- Tells a vacuum packaging machine that its lid is shut. Pump and sealing heat depend on that signal.
- It sits on a 25 mm shaft, which turns 124° as the lid swings from one station to the other. The shaft is already in its bearings when this part is fitted.
- Datum: shaft axis. A roller, 10 mm across and 4 mm wide, stands straight below on a sprung plunger. Released, its centre is 51 mm from the axis. The switch trips after 2 mm of travel and allows 4 mm.
- It must trip about 1° before either end of the swing and stay released in between. The angle must be adjustable.
- A standard clamp half, 50 mm wide and 12 mm thick, closes round the shaft's other side with two M6 screws, 38 mm apart.
- Room: 66 mm to each side of the axis, 77 mm above it.
- 500,000 closings in ten years; damp, salty air.
- 600 a year.

Both ends of the swing must give the same signal, so the track is symmetrical: a 46 mm radius in the middle, where the roller is released, and a steep ramp up to 51 mm on each side.

With the lid shut, the roller stands 2.6 mm up a ramp that slopes at 35°. There it rises 53.6 × tan 35° × π/180 = 0.66 mm per degree. The trip point at 2 mm therefore comes 0.9° before the end. A gentle ramp would spread the setting error over far more lid travel. The ramp's foot has a 6.5 mm radius, so the roller, of 5 mm radius, rolls through without jamming.

The cam is half a disc with half a bore, because it must go on from the side. Two M6 threads take the clamp's screws. There is no keyway, so it can be turned for setting.

It is laser-cut from 12 mm stainless steel 304. Track and half bore are then milled in one set-up, which keeps both ramps true to the shaft. Two 6.6 mm holes hold it in the fixture.

The model, in FreeCAD:

```python
"""Switch cam. z runs along the shaft's axis; with the lid midway, x points down to the roller."""

import math
import FreeCAD as App
import Part
from FreeCAD import Vector

TABLE_Z = 795
SHAFT_Z = TABLE_Z - 82
SHAFT_D = 25
ARM_L = 265
ARM_T = 12
CLAMP_GAP = 0.5
CLAMP_EDGE = 6
CLAMP_THREAD_L = 15
CRANK_W = 50
CAM_R = 46
CAM_TOP_R = 51
CAM_RAMP_R = 6.5
ROLLER_D = 10
CAM_LIFT, CAM_SLOPE = 2.6, 35  # with the lid shut; the switch trips once the lip lies on the table
CAM_FIXTURE_HOLES = ((26, -8, 0), (26, 8, 0))
LID_PIN_Z = 38
GASKET_PROUD = 9
GASKET_HEEL = 4
GASKET_SQUEEZE = GASKET_PROUD - GASKET_HEEL
SHUT_ANGLE = math.degrees(math.asin((TABLE_Z + GASKET_PROUD - GASKET_SQUEEZE + LID_PIN_Z - SHAFT_Z) / ARM_L))
M6 = (6, 1)  # ISO 261
CLEARANCE = {M6: 6.6}  # ISO 273
RIGHT = Vector(1, 0, 0)
UP = Vector(0, 0, 1)
ORIGIN = Vector(0, 0, 0)
BOTH = (-1, 1)


def boss(diameter, length, starts=((0, 0, 0),), way=UP):
    """Cylinders from each start along way."""
    return [Part.makeCylinder(diameter / 2, length, Vector(*start), way) for start in starts]


def drill(shape, diameter, depth, starts=((0, 0, 0),), way=UP):
    for cylinder in boss(diameter, depth, starts, way):
        shape = shape.cut(cylinder)
    return shape


def tap(shape, diameter, pitch, depth, starts, way):
    """Blind threads, drilled three pitches deeper."""
    shape = drill(shape, diameter, depth, starts, way)
    return drill(shape, round(diameter - pitch, 1), depth + 3 * pitch, starts, way)


def clamp_holes(width, x):
    return [(x, s * (width / 2 - CLAMP_EDGE), ARM_T / 2) for s in BOTH]


def split_hub(shape, width, bore):
    """Half bore and the two M6 threads that clamp the cam on its shaft."""
    shape = drill(shape, bore, ARM_T)
    return tap(shape, *M6, CLAMP_THREAD_L, clamp_holes(width, CLAMP_GAP), RIGHT)


def line(start, end):
    return Part.LineSegment(start, end).toShape()


def arc(centre, start, end):
    """The shorter arc from start to end."""
    half = (start - centre) + (end - centre)
    middle = centre + half * ((start - centre).Length / half.Length)
    return Part.Arc(start, middle, end).toShape()


flank = (CAM_R + ROLLER_D / 2 + CAM_LIFT) * math.cos(math.radians(CAM_SLOPE)) - ROLLER_D / 2
turn = App.Rotation(UP, 90 - SHUT_ANGLE - CAM_SLOPE)


def on_flank(radius, offset=0):
    """The point at a radius from the shaft on the flank, or on a line offset outwards from it."""
    x = flank + offset
    return turn.multVec(Vector(x, math.sqrt(radius**2 - x**2), 0))


top = Vector(CLAMP_GAP, math.sqrt(CAM_TOP_R**2 - CLAMP_GAP**2), 0)
crest = on_flank(CAM_TOP_R)
ramp_centre = on_flank(CAM_R + CAM_RAMP_R, CAM_RAMP_R)
ramp_top = ramp_centre - turn.multVec(Vector(CAM_RAMP_R, 0, 0))
ramp_foot = ramp_centre * (CAM_R / (CAM_R + CAM_RAMP_R))
low_top, low_crest, low_ramp_centre, low_ramp_top, low_ramp_foot = [
    Vector(p.x, -p.y, 0) for p in (top, crest, ramp_centre, ramp_top, ramp_foot)
]

track = Part.Wire([
    arc(ORIGIN, low_top, low_crest),
    line(low_crest, low_ramp_top),
    arc(low_ramp_centre, low_ramp_top, low_ramp_foot),
    arc(ORIGIN, low_ramp_foot, ramp_foot),
    arc(ramp_centre, ramp_foot, ramp_top),
    line(ramp_top, crest),
    arc(ORIGIN, crest, top),
    line(top, low_top),
])

part = Part.Face(track).extrude(UP * ARM_T)
part = split_hub(part, CRANK_W, SHAFT_D)
part = drill(part, CLEARANCE[M6], ARM_T, CAM_FIXTURE_HOLES)

result = part.removeSplitter()
Part.show(result)
```
